Inductive switches tell a spraying robot where its sliding profiles are. This part is what some of them see; each robot has three, so 90 a year.

- It sits on a profile's face, over a slot with an 8.2 mm mouth. The slot takes M4 sliding nuts, each 20 mm long.
- The switches are 12 mm across, with a rated distance of 4 mm. Their faces are 7 mm from the profile.
- The longest signal must begin 6 mm before the end of a stroke and last until the buffer, 30 mm beyond the end.
- On its way it passes an opening 14 mm wide and 6 mm high above the profile's face. No screw head may stand out.
- Speeds up to 900 mm/s; wet with release agent.

An inductive switch sees steel best, so this is a piece of bright S235 flat bar, 12 x 5 mm, sawn to length and zinc plated.

The length follows from the signal: 6 mm before the end and 30 mm after it make 36 mm. The width of 12 mm covers the switch's face. At 5 mm thickness the gap is 2 mm, half the rated distance, and the piece clears the opening by 1 mm at each side and on top.

Two countersunk M4 screws hold it, with their heads flush in the face that the switch sees. They are 22 mm apart, because two 20 mm nuts must lie one behind the other in the slot. Two screws also keep the flag from turning. It is tumbled before plating.

The part in build123d (millimetres):

```python
"""Flag."""

from build123d import *

Z = Vector(0, 0, 1)
CUT = Mode.SUBTRACT
STANDING = (Align.CENTER, Align.CENTER, Align.MIN)
CLEARANCE = {4: 4.5, 5: 5.5, 6: 6.6, 8: 9, 10: 11}
FLUSH_HEAD = 2.24  # a countersunk head, in thread diameters
FLAG_L, FLAG_W, FLAG_T, FLAG_HOLES = 36, 12, 5, (-11, 11)


def toward(at, way, side=None):
    return Plane(origin=Vector(at), x_dir=side, z_dir=way).location


def rods(spots, way, d, length, mode=Mode.ADD):
    with Locations(*(toward(p, way) for p in spots)):
        Cylinder(d / 2, length, align=STANDING, mode=mode)


def holes(spots, way, d, depth):
    rods(spots, way, d, depth, CUT)


def lead_in(spots, way, d, size):
    with Locations(*(toward(p, way) for p in spots)):
        Cone(d / 2 + size, d / 2, size, align=STANDING, mode=CUT)


spots = [(x, 0, FLAG_T) for x in FLAG_HOLES]
with BuildPart() as flag:
    Box(FLAG_L, FLAG_W, FLAG_T, align=STANDING)
    holes(spots, -Z, CLEARANCE[4], FLAG_T)
    lead_in(spots, -Z, CLEARANCE[4], (FLUSH_HEAD * 4 - CLEARANCE[4]) / 2)

result = flag.part
```
